A 12 W video transmitter, 30.5 x 32.5 x 14.5 mm, sits on a quadcopter's deck and must stay below 100 °C in 40 °C air while flying. Four M1.6 screws on a 25.5 mm square come up through the 2.5 mm deck into its underside, with a 0.2 mm thermal pad below it. Centred under it, the deck has an opening 17.6 mm wide and 33 mm long. Nothing may hang lower than 9 mm under the deck. Both side panels are open beside the transmitter for 32.9 mm of length and 16 mm of height, with their outer faces 16.6 mm from the centreline. Mass counts, and 10,000 a year are wanted.

There is moving air in two places, beside the body and under it, so the sink reaches both. Walls and fins run one way, which makes it an extrusion; 6063 extrudes well and conducts well. It is sawn to 31.5 mm, so it fits both openings.

The section is a cradle with a 1.3 mm floor and 1.1 mm walls, 31 mm apart inside for the 30.5 mm body. The walls' outer faces come to 16.6 mm, flush with the panels and in the passing air. Slanted vents milled in them let air reach the transmitter's own sides.

Six fins, 8 mm deep at 2.8 mm pitch, span 15.1 mm and pass through the deck's opening. They stand 5.5 mm below it, inside the 9 mm limit. Four 1.8 mm holes pass the screws. I estimate 0.27 W/K in flight: 12 W then means 45 K, or 85 °C on a hot day. That needs a test.

CAD program (CadQuery, mm):

```python
"""Heat sink."""

from math import cos, radians, sin
import cadquery as cq

VTX_PITCH = 25.5
VTX_W = 30.5
SINK_L, SINK_H, SINK_FLOOR, SINK_WALL, SINK_PLAY = 31.5, 14.7, 1.3, 1.1, 0.25
FINS = 6
FIN_PITCH = 2.8
FIN_ROOT = 1.1
FIN_TIP = 0.9
FIN_H = 8
VENTS, VENT_PITCH, VENT_W, VENT_L, VENT_LEAN, VENT_ZS = 8, 2.4, 1.1, 4.6, -52, (4.9, 10.4)
END_VENT_L = 2


def whole(half):
    return [*half, *[(-x, z) for x, z in reversed(half)]]


def polar(r, degrees):
    return r * cos(radians(degrees)), r * sin(radians(degrees))


def sink_profile():
    """A cradle whose walls stand in the wash; its fins reach through the deck into the open air."""
    inner = VTX_W / 2 + SINK_PLAY
    fin = [(FIN_ROOT / 2, 0), (FIN_TIP / 2, -FIN_H), (-FIN_TIP / 2, -FIN_H), (-FIN_ROOT / 2, 0)]
    fins = [(((FINS - 1) / 2 - k) * FIN_PITCH + x, z) for k in range(FINS // 2) for x, z in fin]
    return whole([(inner, SINK_FLOOR), (inner, SINK_H), (inner + SINK_WALL, SINK_H), (inner + SINK_WALL, 0), *fins])


def vent_places():
    """By their length: two rows of vents, and a short one in the corner at each end of a row."""
    (dy, dz), end = polar((VENT_L - END_VENT_L) / 2, VENT_LEAN), (VENTS + 1) / 2 * VENT_PITCH
    return {VENT_L: [((k - (VENTS - 1) / 2) * VENT_PITCH, z) for z in VENT_ZS for k in range(VENTS)],
            END_VENT_L: [(way * (end - dy), z - way * dz) for z in VENT_ZS for way in (1, -1)]}


part = cq.Workplane("XZ").polyline(sink_profile()).close().extrude(SINK_L / 2, both=True)

for length, places in vent_places().items():
    vents = cq.Workplane("YZ").pushPoints(places).slot2D(length, VENT_W, VENT_LEAN).extrude(VTX_W, both=True)
    part = part.cut(vents)

result = (
    part.copyWorkplane(cq.Workplane("XY", origin=(0, 0, SINK_FLOOR)))
    .rarray(VTX_PITCH, VTX_PITCH, 2, 2)
    .hole(2 * 0.9)
)
```
